- Stands still in the middle of a turning ice cream beater, so that the core of the mix is worked instead of turning with it.
- Datum: the cylinder's mouth, with z running back along its axis.
- Front: a slot in the acetal door, 15 x 4.4 mm, with its floor at z = -19, keeps it from turning. Between slot and beater it passes the 12 mm bore of an acetal pusher, which turns with the beater, ends at z = 26 and pulls out forward.
- Rear: a 12 mm blind bore in the turning shaft, which is 304 too, open at z = 258, with its floor at z = 269.
- Between them, the beater's rings leave a free bore of 50 mm, but for the 5 mm pin that drives the pusher: at z = 19 it stands 7 mm into the bore from one side.
- The beater turns at 187 rpm. The drag of stiff ice cream isn't known and will be tested.
- From frozen mix to 70 °C; pulled out by hand for washing.
- 300 a year.

A flat plate that can't turn is the simplest brake for the core, and all its faces can be reached for washing. It is laser-cut from 4 mm 304 and polished.

The blade is 46 mm wide, 2 mm clear of the rings on each side, and runs from z = 30 to 254, which leaves 4 mm at both ends. Six slots of 62 x 13 mm let the ice cream through, so the plate stirs more than it blocks.

A tongue at each end carries it. The front one is 10 mm wide and measures 10.8 mm across its corners, so it passes the pusher's 12 mm bore. It sits in the door's slot with 0.4 mm of play in thickness. The rear one only centres the plate in the turning shaft. Bare, its corners would rub there at 0.12 m/s, 304 on 304, which galls and sheds metal into the ice cream. So it wears an acetal cap, 11.6 mm across and closed at its end, from z = 258.8 to 268.8. To make room, this tongue is 8 mm wide and ends at z = 266.8: the cap keeps a wall of 1.3 mm at the tongue's corners, where a 10 mm tongue would leave it 0.4 mm. The cap is a piece of its own, asked of the beater's designer, with a pocket for the tongue 8 x 4 mm and 8 mm deep. The cap is pushed on by hand and pulled off for washing, as mix creeps under it; in use the shaft's blind bore keeps it on. Without its cap the plate still goes in, and galls, so the washing list must name the cap. Each tongue, the rear one with its cap, ends 0.2 mm short of its floor. Nothing locks the plate lengthways. With the door off, the pusher comes out first and the plate after it, turned by hand so that a flat side faces the pusher's pin: edge on, the blade would catch the pin by 5 mm.

CAD program (CadQuery, mm):

```python
"""Beater idler."""

import cadquery as cq

HEAVY = 4

RING_ZS = [19 + 82 * i for i in range(4)]

# The rear tongue is narrower and shorter, for an acetal cap that runs in the beater's shaft
half = [(5, -18.8), (5, 30), (23, 30), (23, 254), (4, 254), (4, RING_ZS[-1] + 1.8)]

idler = (
    cq.Workplane("XZ")
    .polyline(half + [(-x, z) for x, z in half[::-1]])
    .close()
    .extrude(HEAVY / 2, both=True)
)

# Outer corners, then the roots of the tongues
idler = idler.edges("|Y").edges("<X or >X").fillet(8)
idler = (
    idler.edges("|Y")
    .edges(cq.selectors.BoxSelector((-6, -HEAVY, 29), (6, HEAVY, 255)))
    .fillet(3)
)

slots = (
    cq.Workplane("XZ")
    .pushPoints([(x, 70 + 72 * i) for x in (-11, 11) for i in range(3)])
    .slot2D(62, 13, 90)
    .extrude(HEAVY, both=True)
)

result = idler.cut(slots)
```
